Output gear ring of a robot joint, driven by a flexible gear inside it. Heights are from the output hub's mounting face.

- Flexible gear: 100 teeth, module 0.3, 33.05 mm over the tips, face from −2.1 to 1.5. Two opposite crests are pushed out 0.23 to 0.32 mm. The ring turns once for 51 turns of the crests.
- Torque: 46 N m momentarily, shared by about twelve teeth.
- Output bearing: 54 crossed rollers, 2.5 × 2.4 mm, around the ring on a 43.2 mm pitch circle at 6.35; worst 97 N. The fixed outer ring starts at 0.2; its bore is 45.6 mm from 2.8 to 4.3 and 44 mm above.
- Lip seal on a 45 mm diameter, from 0.3 to 2.8.
- Hub: a 36.8 mm pocket with an O-ring at −2.56, squeezed to 0.46 mm. On a 20.8 mm radius, twelve M2 screws from 7.5° enter 2.2 mm, and two 2.02 mm dowels at 22.5° and 172.5° enter 3 mm.
- Free height: up to 10.5.
- 1,500 a year.

A ratio of 51 against 100 teeth needs 102 teeth, since 102/(102 − 100) = 51. Gear and inner raceway are one piece, which saves a joint and its run-out.

The material is tempered 42CrMo4: still soft enough to broach, and its race can be hardened locally and ground. At 46 N m the teeth carry about 2,750 N. Over twelve teeth, 3.6 mm long and 0.89 mm thick at the root, that is 72 MPa of shear.

The tooth tips lie on 33.09 mm and the roots on 33.76 mm, so the flexible teeth don't reach the bottom at the crests. Behind the teeth the bore opens to 34.6 mm, which lets the broach run out and the flexible gear bend.

A 36.79 mm spigot centres the ring in the hub and squeezes the O-ring with its end. The flange takes the blind threads and dowel holes, and its rim is ground for the seal.

CAD program (CadQuery, mm):

```python
"""Circular spline. Levels count along the joint's axis; the hub's mounting face, at level 33, is the piece's z = 0."""

import math
import cadquery as cq

Z_FLANGE = 23.7
Z_BAND = Z_FLANGE + 9.5
Z_SPLINE = Z_BAND - 0.2  # the hub's mounting face, with a running gap to the bearing's fixed outer ring
DOWEL_DRILL = 1.8
M2 = 2
COARSE = {M2: 0.4}
EDGE, LEAD_IN = 0.15, 0.3
DOWEL_SLIP_D = 2.07  # reamed for the free end of an oversize dowel
REGISTER = 0.01  # play of the spigots that centre the gear
HUB_SCREW_R = 20.8
HUB_SCREW_N = 12
HUB_SCREW_ANGLE = 7.5
HUB_DOWEL_ANGLES = (22.5, 172.5)
HUB_DOWEL_DEPTH = 3
RING_TEETH = 102
FLEX_TIP_D = 33.05
RING_TIP_D, RING_ROOT_D, RING_RELIEF_D = FLEX_TIP_D + 0.04, 33.76, 34.6
RING_GAP_TIP_W, RING_GAP_ROOT_W = 0.6, 0.15  # both gears, and the cam and ball bearing that push the crests out, are paired by selection
Z_TEETH, TEETH_W = 30.9, 3.6
Z_TEETH_END = Z_TEETH + TEETH_W + 0.8
SPIGOT_D = 36.8
RACE_D, Z_RACE = 43.2, 39.35
VEE = 1.77  # half the diagonal of the square track; the rollers are graded to it for a light preload
RACE_GAP = 0.4  # from the pitch circle to each ring
VEE_RELIEF_W, VEE_RELIEF = 0.8, 1.7
Z_RACE_STEP = 37.1
Z_RACE_TOP = 41.4
SEAL_ID = 45
SPLINE_THREAD, SPLINE_THREAD_CORE = 2.8, 3.4


def polar(r, angle, across=0):
    """The point r out along angle, and `across` to the left of that line."""
    a = math.radians(angle)
    return r * math.cos(a) - across * math.sin(a), r * math.sin(a) + across * math.cos(a)


def angles(count, start=0):
    return [(start + k * 360 / count) % 360 for k in range(count)]


def corner(d, z, c=0):
    """A corner of a turned outline: diameter, level, and its chamfer."""
    return d, z, c


def half_section(corners, base=0):
    """The points of a turned outline, with the level `base` as the piece's z = 0."""
    corners = [corner(*c) for c in corners]
    points = [(d / 2, z - base) for d, z, _ in corners]
    outline = []
    for i, (_, _, c) in enumerate(corners):
        x, y = points[i]
        if not c:
            outline.append((x, y))
            continue
        for u, v in (points[i - 1], points[(i + 1) % len(points)]):
            t = c / math.hypot(u - x, v - y)
            outline.append((x + t * (u - x), y + t * (v - y)))
    return outline


def vee(side):
    """One half of the rollers' square track, from below: side 1 in the outer ring, -1 in the inner."""
    mouth, neck = VEE - RACE_GAP, VEE_RELIEF_W / 2
    steps = [(RACE_GAP, -mouth), (VEE - neck, -neck), (VEE_RELIEF, -neck), (VEE_RELIEF, neck), (VEE - neck, neck), (RACE_GAP, mouth)]
    return [(RACE_D + 2 * side * out, Z_RACE + up) for out, up in steps]


def toothed(count, d0, w0, d1, w1):
    """Outline of straight-flanked teeth, w0 wide at diameter d0 and w1 wide at d1."""
    return [polar(math.sqrt(d * d - w * w) / 2, a, side * w / 2) for a in angles(count, 180 / count)
            for d, w, side in ((d0, w0, -1), (d1, w1, -1), (d1, w1, 1), (d0, w0, 1))]


CIRCULAR_SPLINE = [
    (RING_TIP_D, Z_TEETH, 0.1), (SPIGOT_D - REGISTER, Z_TEETH, 0.2), (SPIGOT_D - REGISTER, Z_SPLINE), (SEAL_ID, Z_SPLINE, LEAD_IN), (SEAL_ID, Z_RACE_STEP, EDGE),
    (RACE_D - 2 * RACE_GAP, Z_RACE_STEP), *vee(-1), (RACE_D - 2 * RACE_GAP, Z_RACE_TOP, EDGE), (RING_RELIEF_D, Z_RACE_TOP, EDGE),
    (RING_RELIEF_D, Z_TEETH_END), (RING_TIP_D, Z_TEETH + TEETH_W)]
RING_GAPS = toothed(RING_TEETH, RING_TIP_D - 0.02, RING_GAP_TIP_W, RING_ROOT_D, RING_GAP_ROOT_W)

ring = (
    cq.Workplane("XZ")
    .polyline(half_section(CIRCULAR_SPLINE, Z_SPLINE)).close()
    .revolve(360, (0, 0, 0), (0, 1, 0))
)
gaps = (
    cq.Workplane("XY", origin=(0, 0, Z_TEETH - Z_SPLINE))
    .polyline(RING_GAPS).close()
    .extrude(Z_TEETH_END - Z_TEETH)
)
ring = ring.cut(gaps)

screws = [polar(HUB_SCREW_R, a) for a in angles(HUB_SCREW_N, HUB_SCREW_ANGLE)]
dowels = [polar(HUB_SCREW_R, a) for a in HUB_DOWEL_ANGLES]
for places, d, depth in (
    (screws, M2, SPLINE_THREAD),
    (screws, M2 - COARSE[M2], SPLINE_THREAD_CORE),
    (dowels, DOWEL_SLIP_D, HUB_DOWEL_DEPTH + 0.2),
    (dowels, DOWEL_DRILL, HUB_DOWEL_DEPTH + 0.8),
):
    ring = ring.cut(cq.Workplane("XY").pushPoints(places).circle(d / 2).extrude(depth))

result = ring
```
